A robot's camera head pans and tilts on two equal hollow spindles, through which its wires pass. Take z = 0 at the outer face of the case that turns on the spindle, with z into the case. Two 6803 bearings (17 × 26 × 5) sit at z = 0 to 5 and 10 to 15. A gear with a 17 mm bore follows from 15 to 29, and an M4 screw with a plain tip locks it at z = 19.5. The part that the spindle is fixed to ends at z = -5, with a 36 mm register and four M3 threads on a 45 mm circle; its face is 55 mm across. The case must turn free of the spindle's flange. The drive gives 3.5 N m at most. At 40 robots a year, 80 are needed.

All its working faces are round and on one axis, so it is turned from 6061 in one piece and then drilled.

The flange matches the 55 mm face and is 4 mm thick, which leaves a 1 mm gap to the turning case. A 2 mm high pilot centres it in the register. The four M3 screws are countersunk, since their heads would touch the case otherwise. A narrow 19.5 mm shoulder bridges the gap and meets only the first bearing's inner ring.

The 17 mm journal carries bearings and gear, and a circlip at z = 29 holds the stack. I bore it to 11 mm for the wires; the wall is then 3 mm. The gear's screw enters a 4.05 mm hole as a pin, so friction alone need not hold the torque: it bears on the wall at 7.15 mm from the axis on average, and 3.5 / 0.00715 = 490 N on 4 × 2.7 mm is 45 MPa, as the screw ends 0.3 mm short of the wires' bore. The hole runs through into that bore, so nothing stops the screw there: an M4 × 8 must be set with its outer end 0.7 mm below the gear's 29 mm hub, in thread lock, before the wires are drawn in.

CAD program (OpenSCAD, mm):

```openscad
// Head spindle.

$fn = 96;

eps = 0.01;
CLEAR = 3.4;  // M3
SLIP = 0.04;  // off the shaft, in a located fit
LEAD_IN = 0.5;
B6803 = [17, 26, 5];
PILOT_H = 2;
NECK_D = 55;
SPINDLE_T = 4;
SPINDLE_CIRCLE = 45;
SPINDLE_BORE = 11;
HEAD_GAP = 1;
HEAD_GEAR_Z = 23;
SPUR_FACE = 6;
SPINDLE_CLIP_Z = HEAD_GEAR_Z + SPUR_FACE;
SPUR_SCREW_Z = -3.5;

// Clearance hole for an ISO 10642 screw, down from its mouth at z = 0.
module countersunk(screw, clear, depth) {
    head = 2.24 * screw;
    lead = (head - clear) / 2;
    translate([0, 0, -depth - eps])
        cylinder(d = clear, h = depth + 2 * eps);
    translate([0, 0, -lead])
        cylinder(d1 = clear, d2 = head, h = lead);
    // carries the countersink out through the face
    translate([0, 0, -eps / 2])
        cylinder(d = head, h = eps);
}

module spindle_screws(turn = 0) {
    for (k = [0:3])
        rotate([0, 0, 45 + turn + 90 * k])
            translate([SPINDLE_CIRCLE / 2, 0, 0])
                children();
}

// z = 0 is the outer face of the case that turns on it
module head_spindle() {
    back = -HEAD_GAP - SPINDLE_T;
    foot = back - PILOT_H;
    d = B6803[0];
    groove = SPINDLE_CLIP_Z;
    end = SPINDLE_CLIP_Z + 2.5;
    bore_r = SPINDLE_BORE / 2;
    pilot_r = (36 - SLIP) / 2;
    neck_r = NECK_D / 2;
    r = d / 2;

    difference() {
        rotate_extrude()
            polygon([
                [bore_r, foot + 1], [bore_r + 1, foot],
                [pilot_r - LEAD_IN, foot], [pilot_r, foot + LEAD_IN],
                [pilot_r, back], [neck_r, back],
                [neck_r, -HEAD_GAP - LEAD_IN], [neck_r - LEAD_IN, -HEAD_GAP],
                [r + 1.25, -HEAD_GAP], [r + 1.25, 0], [r, 0],
                // DIN 471 groove
                [r, groove], [16.2 / 2, groove], [16.2 / 2, groove + 1.1], [r, groove + 1.1],
                [r, end - 0.3], [r - 0.3, end],
                [bore_r + 1, end], [bore_r, end - 1]
            ]);

        translate([0, 0, -HEAD_GAP])
            spindle_screws()
                countersunk(3, CLEAR, SPINDLE_T);

        // the gear's screw enters it as a pin
        translate([0, 0, HEAD_GEAR_Z + SPUR_SCREW_Z])
            rotate([-90, 0, 0])
                cylinder(d = 4.05, h = d);
    }
}

head_spindle();
```
